A robot's turning column needs a base that joins its tube to the gear below. Heights are from the gear's output face.

The gear's output disc is 76 across, with twelve M4 threads, 6 deep, on a 57 circle. Its fast 35 mm input shaft stands 1 mm above that face and must not touch. The tube is 145 outside, with a 131 seat in its lower end, which lies 18 above. It has eight M4 threads on a 138 circle, 12° either side of each quarter.

A cable liner, 26.8 across, hangs through the centre from a 46 mm flange with three M3 screws on a 37 circle. A hardened 10 mm stop pin at 64 radius must reach 13.5 below the face. A 6 mm setting pin enters from below at the same radius, 90° away.

The peak turning torque is 66 N m, with up to 140 N m of tilt. Three things stand still under the foot: the gear's housing, 90 across, ends 3 below the face, the stop that the pin meets 7 below, and the table is 21 below. Yearly need: 300.

All the main fits are round and share one axis, so this is a turned piece in 6061-T6, drilled afterwards.

Underneath, a 76 mm recess 2 mm deep centres it on the gear's output. A 42 mm relief goes 2 mm deeper and leaves 1 mm over the end of the fast shaft. On top, a 130.9 mm spigot 4 mm high enters the tube.

The underside, 2 below the face, turns 1 mm over the gear's housing. The tube's M4 × 30 screws enter from below. Their heads are 4 mm high and end 6 below the face, 1 mm over the stop, so they take no washers.

The middle is a web, 8.5 mm thick under the gear screws. An M4 × 14 therefore reaches 5.5 mm into the 6 mm threads. Above the web a 108 mm pocket gives access to the screw heads and takes out weight.

The outer ring stays 20 mm high because the stop pin needs a grip: its reamed hole is 16.5 mm deep. At 66 N m the pin sees 66 / 0.064 = 1,030 N. The setting pin's hole is 8.5 mm deep in the same ring.

The part in build123d (millimetres):

```python
"""Column foot. z = 0 is its underside, 2 below the gear's output face."""

import math
from build123d import *

CLEAR = {2: 2.4, 3: 3.4, 4: 4.5, 5: 5.5, 6: 6.6}
REAM = 0.02
EDGE = 0.5


def polar(r, angle, centre=(0, 0)):
    return centre[0] + r * math.cos(math.radians(angle)), centre[1] + r * math.sin(math.radians(angle))


def ring(pcd, count, start=0):
    return [polar(pcd / 2, start + 360 * k / count) for k in range(count)]


COLUMN_D = 150
GEAR = {14: dict(od=74, ft=7, pcd=64, n=8, screw=3, body=54, depth=15, out_z=19, length=42, bore=8, shaft=14, out_d=45, out_pcd=34, out_n=8, out_m=3, in_d=22),
        20: dict(od=95, ft=8, pcd=84, n=12, screw=3, body=74, depth=25.5, out_z=19, length=51.5, bore=21, shaft=26, out_d=62, out_pcd=46, out_n=8, out_m=4, in_d=34, in_holes=ring(27.5, 6)),
        25: dict(od=115, ft=9, pcd=102, n=12, screw=4, body=90, depth=27.5, out_z=21, length=55.5, bore=29, shaft=35, out_d=76, out_pcd=57, out_n=12, out_m=4, in_d=42, in_holes=ring(35.5, 6))}  # strain wave units, the two larger ones hollow
for g in GEAR.values():
    g.update(in_z=g["out_z"] + 1 - g["length"], holes=ring(g["pcd"], g["n"], 180 / g["n"]), out_holes=ring(g["out_pcd"], g["out_n"], 180 / g["out_n"]))
TURN_GEAR = GEAR[25]
REGISTER = 2
TABLE_Z, TABLE_T = 323, 22
TABLE_TOP = TABLE_Z + TABLE_T
STOP_PIN_R, STOP_PIN_D, STOP_PIN_DEEP, PIN_DEEP = 64, 10, 16.5, 8.5
ZERO_HOLE = (STOP_PIN_R, 0)  # a 6 mm pin through table and column foot gives the turn's zero
COLLAR_Z = 728
SHELL_T = 2.5
COLUMN_L = 344
TUBE_Z, TUBE_D = COLLAR_Z - COLUMN_L, COLUMN_D - 2 * SHELL_T
TUBE_SPIGOT = 130.9
TUBE_PCD = 138
TUBE_FOOT_BOLTS = [polar(TUBE_PCD / 2, a + b) for a in (0, 90, 180, 270) for b in (-12, 12)]
COLUMN_FOOT_Z, COLUMN_WEB = TABLE_TOP + TURN_GEAR["out_z"] - REGISTER, 10.5
LINER_HOLES = ring(37, 3)
X, Y, Z = (1, 0, 0), (0, 1, 0), (0, 0, 1)
NZ = (0, 0, -1)
HIGH = (Align.CENTER, Align.CENTER, Align.MAX)


def facing(way, points):
    """Places on a face that looks that way."""
    return [Plane(origin=p, x_dir=X if abs(way[0]) < 0.5 else Y, z_dir=way).location for p in points]


def level(points, z, way=Z):
    return facing(way, [(x, y, z) for x, y in points])


def bore(places, d, depth):
    with Locations(*places):
        Hole(d / 2, depth)


def ream(places, d, depth, point=0):
    """Blind dowel holes, with the drill a little deeper; point is the height of its cone."""
    bore(places, d, depth)
    bore(places, round(d) - 0.2, depth + 1)
    if point:
        with Locations(*[p * Pos(0, 0, -depth - 1) for p in places]):
            Cone(0, round(d) / 2 - 0.1, point, align=HIGH, mode=Mode.SUBTRACT)


def shape(corners, plane=Plane.XY):
    """A sketch through corners (u, v) or (u, v, radius)."""
    area = sum(a[0] * b[1] - b[0] * a[1] for a, b in zip(corners, corners[1:] + corners[:1]))
    with BuildSketch(plane) as sketch:
        Polygon(*[c[:2] for c in (corners if area > 0 else corners[::-1])], align=None)
        for u, v, radius in [c for c in corners if len(c) > 2]:
            fillet(sketch.vertices().sort_by_distance((u, v, 0))[0], radius)
    return sketch.sketch


def contour(steps):
    """Outer and inner (radius, z) lines of a turned piece, whose steps are (diameter, up to z). Every outside corner has a lead-in."""
    lines = []
    for side, rows in zip((1, -1), steps):
        line, z0 = [], 0
        for k, (d, z1) in enumerate(rows):
            for z, other, way in ((z0, k - 1, 1), (z1, k + 1, -1)):
                rise = side * (d - rows[other][0]) / 2 if 0 <= other < len(rows) else 9
                edge = min(EDGE, rise / 2, (z1 - z0) / 2) if rise > 0 else 0
                line += [(d / 2 - side * edge, z), (d / 2, z + way * edge)][::way] if edge else [(d / 2, z)]
            z0 = z1
        lines.append(line)
    return lines


def section(steps):
    outer, inner = contour(steps)
    return shape(outer + (inner[::-1] or [(0, outer[-1][1]), (0, 0)]), Plane.XZ)


COLUMN_FOOT_H = TUBE_Z - COLUMN_FOOT_Z
COLUMN_FOOT_STEPS = ([(TUBE_D, COLUMN_FOOT_H), (TUBE_SPIGOT, COLUMN_FOOT_H + 4)],
                     [(TURN_GEAR["out_d"], REGISTER), (42, 4), (27, COLUMN_WEB), (108, COLUMN_FOOT_H + 4)])

with BuildPart() as foot:
    revolve(section(COLUMN_FOOT_STEPS), Axis.Z)
    bore(level(TURN_GEAR["out_holes"], COLUMN_WEB), CLEAR[4], COLUMN_WEB)
    bore(level(LINER_HOLES, COLUMN_WEB), 3, COLUMN_WEB)
    bore(level(TUBE_FOOT_BOLTS, 0, NZ), CLEAR[4], COLUMN_FOOT_H)
    ream(level([(0, -STOP_PIN_R)], 0, NZ), STOP_PIN_D - REAM, STOP_PIN_DEEP)  # stop pin
    ream(level([ZERO_HOLE], 0, NZ), 6 + REAM, PIN_DEEP)

result = foot.part
```
